The low arms of a folding quadcopter are channels, open below, with motor leads inside. This part closes one and gives it a foot. The two arms are mirror images. x runs from the hinge axis to the motor axis at 124.5; z 0 is the ground; mm.

The opening is about 8.9 wide, with round ends of radius 6.9 at the hinge and 12.7 at the motor. The arm's lower edge is at z 13 up to x 24, 9.7 at x 27, and 8.5 from x 102.5. Two thick flanks fill the sides of the channel from x 2.5 to 30, leaving 6 between them up to x 20. On the hinge axis the arm's pin boss, 6 across, comes down to z 13 and bears on a shim 6.4 across.

Bosses for 1.7 screws end at z 12.3 (x 34), 11.4 (x 90.5) and 11.2 (x 125.5, y ±9.4). A rib in the arm backs the cover at x 98.

A landing puts 17 N on the foot, which belongs close to the motor. 100,000 a year.

Everything on this cover is symmetrical about the arm's centreline, so one shape fits both hands and one tool serves all 100,000.

It is an ABS plate, 1.4 mm thick (0.9 mm on the slope of the step), that follows the stepped lower edge and lies flush with it. It is notched round the two flanks and has a 6.7 mm hole that lets the pin's boss through to the hinge's shim.

Each of the four screws sits in a cup with a 1.1 mm floor. The head is sunk, so it does not hang below the arm to scrape.

The foot is moulded on, centred 15.5 mm inboard of the motor, 23 x 7 mm at the top and 6 mm shorter at the ground. It is hollow from above, with a 1.2 mm floor, 1.3 mm sides and 1.5 mm ends, which keeps it light and free of sink marks. Its inner end wall stands under the arm's rib, which takes about 10 of the 17 N into the arm when the foot lands on its middle; the plate carries the other 7 N to the two bosses by the motor.

The model, in FreeCAD:

```python
"""Rear arm cover."""

import math
import FreeCAD as App
import Part
from FreeCAD import Vector

ARM_WALL = 1.6
DRAFT = 1
SLOPE = math.tan(math.radians(DRAFT))


class SMALL:  # thread-forming screw
    clear = 2.0
    well = 4.0


KNUCKLE_R = 8.5
NECK = 6
NECK_FLANK = 3
NECK_BLEND = 4
FLANK_X, FLANK_R = (2.5, 20, 30), 3.1  # each flank's round end, and where its taper starts and ends
SEAT_R = 14.3
COVER_T = 1.4


class REAR:
    reach = 124.5
    z0 = 13
    seat = (8.5, 21)
    step = (24, 27, 9.7)  # the underside drops between these two x to this z


COVER_SCREW_IN = 34  # from the hinge's axis, and from the motor's
SEAT_SCREW = (1, 9.4)  # from the motor's axis
CUP_TOP, CUP_FLOOR = 2.7, 1.1  # top of a screw cup above the underside; thickness of a cup's floor
FOOT_X, FOOT_SIZE, FOOT_TAPER, FOOT_WALL = -15.5, (23, 7), 6, 1.2  # under a rear arm, from its motor's axis
SHIM_D = 6.4


def oblong(width, height, r=0, at=(0, 0)):
    return [(at[0] + i * width / 2, at[1] + j * height / 2, r) for i, j in ((1, -1), (1, 1), (-1, 1), (-1, -1))]


def polar(r, angle):
    return r * math.cos(math.radians(angle)), r * math.sin(math.radians(angle))


def between(rows, u):
    """The value at u on straight lines through the rows."""
    a, b = next(((a, b) for a, b in zip(rows, rows[1:]) if u <= b[0]), rows[-2:])
    return a[1] + (b[1] - a[1]) * (u - a[0]) / (b[0] - a[0])


def outline(corners, z, grow=0):
    """A closed wire at z through corners (x, y) or (x, y, radius), moved outward by grow."""
    points = [Vector(c[0], c[1], z) for c in corners]
    area = sum(a.x * b.y - a.y * b.x for a, b in zip(points, points[1:] + points[:1]))
    hand = math.copysign(1, area)
    edges, ends = [], []
    for k, (corner, p) in enumerate(zip(corners, points)):
        into = (p - points[k - 1]).normalize()
        out = (points[(k + 1) % len(points)] - p).normalize()
        turn = math.atan2(into.cross(out).z, into.dot(out))
        p = p + (into + out).cross(Vector(0, 0, hand)) * (grow / (1 + into.dot(out)))
        r = max(corner[2] + grow * math.copysign(1, turn * hand), 0.2) if len(corner) > 2 and corner[2] else 0
        lead = r * math.tan(abs(turn) / 2)
        middle = p + (out - into).normalize() * (r / math.cos(turn / 2) - r) if r else p
        ends.append((p - into * lead, middle, p + out * lead))
    for (start, middle, end), (following, *_) in zip(ends, ends[1:] + ends[:1]):
        if (end - start).Length > 1e-5:
            edges.append(Part.Arc(start, middle, end).toShape())
        if (following - end).Length > 1e-5:
            edges.append(Part.LineSegment(end, following).toShape())
    return Part.Wire(edges)


def post(d, start, end, x=0, y=0):
    """A round boss or core pin from start to end along z."""
    return Part.makeCylinder(d / 2, end - start, Vector(x, y, start))


def underside(arm):
    """(x, z) along the arm's lower edge."""
    start, end, z = arm.step
    return [(-20, arm.z0), (start, arm.z0), (end, z), (arm.reach - 22, arm.seat[0]), (arm.reach + 30, arm.seat[0])]


def below(arm, rise=0):
    corners = [*((x, z + rise) for x, z in underside(arm)), (arm.reach + 30, -20), (-20, -20)]
    points = [Vector(x, -40, z) for x, z in corners]
    return Part.Face(Part.makePolygon(points + points[:1])).extrude(Vector(0, 80, 0))


def arm_plan(arm, inset, z0, z1):
    """Knuckle, neck and motor seat, drafted upward; their sizes hold at the knuckle's underside."""
    flare = 125

    def head(r, blend):
        """Half of a round end about the origin, from its blend with the neck to the x axis."""
        x, y = polar(r, flare)
        return [(x - (y - NECK) / math.tan(math.radians(flare - 90)), NECK, blend),
                *((*polar(r / math.cos(math.radians(flare / 4)), flare * k / 4), r) for k in (3, 1))]

    half = [*((-x, y, r) for x, y, r in reversed(head(KNUCKLE_R, NECK_BLEND))), *((arm.reach + x, y, r) for x, y, r in head(SEAT_R, 12))]
    corners = [*half, *((x, -y, r) for x, y, r in reversed(half))]
    return Part.makeLoft([outline(corners, z, (arm.z0 - z) * SLOPE - inset) for z in (z0, z1)], True, True)


def cover_screws(arm):
    """(x, y, z of the cup's top) of the two screws along the beam."""
    return [(x, 0, between(underside(arm), x) + CUP_TOP) for x in (COVER_SCREW_IN, arm.reach - COVER_SCREW_IN)]


def seat_screws(arm):
    return [(arm.reach + SEAT_SCREW[0], side * SEAT_SCREW[1], arm.seat[0] + CUP_TOP) for side in (1, -1)]


def neck_flanks(arm, grow=0):
    """The thick flanks of the neck. The leads of a folded arm bend round one's end, at over three diameters."""
    (end, taper, out), inner, drop = FLANK_X, NECK - NECK_FLANK, 7
    corners = [(end, inner, FLANK_R), (taper, inner), (out, NECK - 1.3), (out, 14), (end, 14)]
    flank = Part.Face(outline(corners, arm.z0 - drop, grow)).extrude(Vector(0, 0, drop + 25))
    return [flank, flank.mirror(Vector(0, 0, 0), Vector(0, 1, 0))]


def cover_plate(arm):
    """The plate that closes the channel, flush with the arm's lower edge."""
    plate = arm_plan(arm, ARM_WALL + 0.1, arm.seat[0] - 5, arm.z0 + 4)
    return plate.common(below(arm, COVER_T + 0.05)).cut(below(arm, 0.05))


def foot(inset=0):
    """With an inset, its hollow, which opens through the cover."""
    top, (length, width) = REAR.seat[0] + (COVER_T + 0.5 if inset else 0.6), FOOT_SIZE
    return Part.makeLoft([outline(oblong(length - less, width - less / 4, 1.8, (REAR.reach + FOOT_X, 0)), z, -inset)
                          for z, less in ((inset, FOOT_TAPER), (top, 0))], True, True)


arm = REAR

screws = cover_screws(arm) + seat_screws(arm)
cover = cover_plate(arm)
cover = cover.cut(post(SHIM_D + 0.3, arm.z0 - 1, arm.z0 + 3))
for flank in neck_flanks(arm, 0.12):
    cover = cover.cut(flank)
cover = cover.fuse(foot()).removeSplitter()
cover = cover.cut(foot(FOOT_WALL))
for x, y, z in screws:
    cover = cover.fuse(post(SMALL.well + (1.6 if y else 2), z - CUP_TOP + 0.6, z, x, y)).removeSplitter()
    cover = cover.cut(post(SMALL.well - 0.4, z - CUP_TOP - 1, z - CUP_FLOOR, x, y))
    cover = cover.cut(post(SMALL.clear, z - CUP_TOP, z + 1, x, y))

result = cover.removeSplitter()
Part.show(result)
```
